- Holds the lower bearing of a slow vertical spindle that turns a probe half a turn.
- It fits against the flat underside of a housing. Datum: spindle axis and that underside.
- Bearing: 8 x 16 x 5 mm, already pressed on the spindle. It sits from 0.5 mm above the underside to 4.5 mm below, and must be free to shift lengthwise as things warm up.
- Housing: M3 threads at 18.2 mm left, 7 mm back, and at 18.2 mm right, 7 mm forward. Two M3 screw heads, 5.5 mm across, stand out of it at ±18.2 mm on the centre line.
- A fork turns 11 mm below the underside.
- 5 N sideways at the probe's tip, 115 mm below this bearing; the next bearings are 37 mm above it.
- The two bearing places are bored in different parts, so expect small errors of line.
- 30 a year.

The 5 N at the tip levers about the upper bearings, so this one sees 5 × 152 / 37 = 21 N. That is small; the real task is to hold the bearing without forcing the spindle out of line.

So the plate has no dowels. Its two screw holes are 3.4 mm for M3 screws, which lets it shift 0.2 mm each way: it goes up over the bearing, finds its place, and only then is drawn tight.

The seat is 16 mm across and 5 mm deep, above a 1 mm lip with a 14 mm opening. With the bearing at its set height, 0.5 mm stays free under it for movement along the spindle.

At 6 mm thick, the plate keeps 5 mm from the fork, and its screws' heads keep 2 mm. The outline is 44 x 22 mm, and a 7 mm wide notch in each end goes round the housing's screw heads. I mill it from 6061 flat bar and bore the seat in the same clamping.

CAD program (CadQuery, mm):

```python
"""Steady plate. Carries the spindle's lower bearing; it finds its place on the spindle before its screws are drawn tight.

The spindle's axis is z, and y points back. z = 0 is the plate's lower face; its top, at z = 6, lies against the housing's underside."""

import cadquery as cq

SIDES = (-1, 1)
CLEARANCE = {2.5: 2.9, 3: 3.4, 4: 4.5, 5: 5.5, 6: 6.6}
LEAD_IN = 0.4

BEARING_W = 5
FRAME_W = 44
HOUSING_FRONT = -11
HOUSING_SCREW_X = 18.2
STEADY_D = 16
STEADY_LIP = 14
STEADY_T, STEADY_SCREWS = 6, [(-HOUSING_SCREW_X, 7), (HOUSING_SCREW_X, -7)]

steady = (
    cq.Workplane("XY")
    .rect(FRAME_W, -2 * HOUSING_FRONT)
    .extrude(STEADY_T)
    .edges("|Z")
    .fillet(3)
)

# A close bore with its lead-in
steady = (
    steady.faces(">Z")
    .workplane(origin=(0, 0, 0))
    .cboreHole(STEADY_LIP, STEADY_D, BEARING_W)
    .faces(">Z")
    .edges("%CIRCLE")
    .edges(cq.selectors.RadiusNthSelector(-1))
    .chamfer(LEAD_IN)
)

steady = (
    steady.faces(">Z")
    .workplane(origin=(0, 0, 0))
    .pushPoints(STEADY_SCREWS)
    .hole(CLEARANCE[3])
)

# room for the heads of the housing's screws
inner = HOUSING_SCREW_X - 3.5
notches = (
    cq.Workplane("XY")
    .pushPoints([(s * (inner + FRAME_W) / 2, 0) for s in SIDES])
    .rect(FRAME_W - inner, 7)
    .extrude(STEADY_T)
    .edges("|Z")
    .fillet(3)
)

result = steady.cut(notches)
```
